A hand-opened acrylic guard on a laboratory machine pivots on two of these, so 600 are needed a year. Each stands on the outside of a sheet-steel wall, held by an M4 pan-head screw into a nut in that wall. The guard's side is 3 mm thick with an 8 mm hole, and its inner face must run 3.8 mm from the wall. A 3 mm acrylic pad cemented to that face fills the gap but for 0.8 mm. In the pad's 16.5 mm hole a wave spring, 12 mm inside, pushes the guard outward with 154 N to brake it. The part must carry the guard, hold it against the spring and let it turn while the screw is tight. It is wiped with disinfectant.

If the screw clamped the acrylic directly, its tightness would set the friction. A shouldered bush takes the clamping instead, and the spring alone sets the brake.

The journal is 7.8 mm across, 0.2 under the guard's hole, and 6.8 mm long: 3.8 for the spring and 3 for the acrylic. That length fixes the spring's working height however hard the screw is tightened. A flange 11.5 mm across and 1 mm thick keeps the guard on. Its flat bears on the acrylic between 8 and 10.9 mm diameter, so 154 N make about 3.6 MPa. The bore is 4.2 mm for the M4 screw.

It is turned and drilled from 303 stainless bar, which machines freely, and then passivated against the disinfectant.

CAD program (CadQuery, mm):

```python
"""Hinge bush."""

import cadquery as cq

LEAD = 0.3  # lead-in on shafts and bores
ACRYLIC, HINGE_GAP, HINGE_D = 3, 0.8, 8

grip = HINGE_GAP + 2 * ACRYLIC
sleeve = cq.Workplane("XY").circle((HINGE_D - 0.2) / 2).extrude(grip).edges("<Z").chamfer(LEAD)
flange = (
    cq.Workplane("XY")
    .workplane(offset=grip)
    .circle(11.5 / 2)
    .extrude(1)
    .edges("%CIRCLE")
    .chamfer(LEAD)
)

result = sleeve.union(flange).faces(">Z").workplane(origin=(0, 0, 0)).hole(4.2)
```
